Four legs hold a 54 kg spraying drone off the ground. Each leans outward 22 degrees from the vertical. Positions run up the leg from the skid's axis.

- Foot fitting: 25.3 mm bore with its floor at 15 mm, and an M4 cross bolt at 44 mm.
- Top socket: 25.1 mm bore from 586.5 to 630.5 mm, and an M4 cross bolt at 600.5 mm. Both bolts run parallel to the skid.
- Clamps with 25.1 mm bores slide on from an end and grip anywhere between. They carry the tank and accessories.
- A 1.5 g landing puts 199 N upward on each foot, which may slide freely.
- The leg must be replaceable after a hard landing.
- Outdoors, with chemicals. 400 a year.

At the socket's mouth the foot lies 586.5 x sin 22 = 220 mm to the side, so a landing bends the leg with 199 N x 220 mm = 44 N m. That moment settles the wall.

A 25 mm tube with a 1 mm wall has a section modulus of 435 mm³ and sees 101 MPa. 6061-T6 yields at about 275 MPa, which leaves room for a rougher landing. The leg weighs about 125 g.

It is stock tube, sawn to 615.5 mm so that it fills both fittings, then drilled and anodised. Both outer edges have a 0.5 mm chamfer, because the leg is pushed through one or two close clamps on its way to the socket.

The two 4.5 mm cross holes run parallel to the skid. They therefore pierce the tube at its neutral axis, where the sideways bending stress is lowest. With the drone propped up, a straight leg comes out downward, once its two bolts are out, the clamps' screws are loose, any cable ties are cut and the foot fitting is off. A bent leg would jam in the clamps, which leave it only 0.1 mm. It is therefore first sawn through between the bend and the clamps, so that only straight tube has to pass them, and the stub is then drawn out of the socket.

CAD program (build123d, mm):

```python
"""Leg."""

import math
from build123d import *

DECK_Z = 650                                   # the arms' plane above the floor
CLEAR = {3: 3.4, 4: 4.5, 5: 5.5, 6: 6.6}
LOWER_PLATE_T = 3                                                   # it also holds the legs upright
ROOT_BLOCK = (56, 44)
LEG_D = 25
LEG_WALL = 1
LEG_SPLAY = 22
LEG_CHAMFER = 0.5                              # leads the leg through its clamps
SKID_Z = 20
SOCKET_L = 66
SOCKET_DEPTH = 44
CROSS_BOLT = 14
TEE_L = 58
TEE_SEAT = 15
UP = Vector(0, 0, 1)
ACROSS = Vector(0, 1, 0)


def cos(degrees):
    return math.cos(math.radians(degrees))


def rod(diameter, start, way, length, mode=Mode.ADD):
    add(Solid.make_cylinder(diameter / 2, length, Plane(Vector(*start), z_dir=way)), mode=mode)


def holes(diameter, mouths, way, depth):
    add([Solid.make_cylinder(diameter / 2, depth, Plane(Vector(*mouth), z_dir=way)) for mouth in mouths], mode=Mode.SUBTRACT)


PLATE_GAP = ROOT_BLOCK[1] / 2
PLATE_UNDER = PLATE_GAP + LOWER_PLATE_T
LEG_TOP_Z = DECK_Z - PLATE_UNDER
LEG_L = (LEG_TOP_Z - SKID_Z) / cos(LEG_SPLAY)      # skid's axis to the lower plate
LEG_TO = LEG_L - SOCKET_L + SOCKET_DEPTH
LEG_BOLTS = (TEE_L - CROSS_BOLT, LEG_L - SOCKET_L + CROSS_BOLT)


def pipe(diameter, wall, start, way, length):
    rod(diameter, start, way, length)
    holes(diameter - 2 * wall, [start], way, length)


with BuildPart() as leg:
    pipe(LEG_D, LEG_WALL, (0, 0, TEE_SEAT), UP, LEG_TO - TEE_SEAT)
    chamfer(leg.edges().filter_by(GeomType.CIRCLE).group_by(SortBy.RADIUS)[-1], LEG_CHAMFER)
    holes(CLEAR[4], [(0, -LEG_D, z) for z in LEG_BOLTS], ACROSS, 2 * LEG_D)

result = leg.part
```
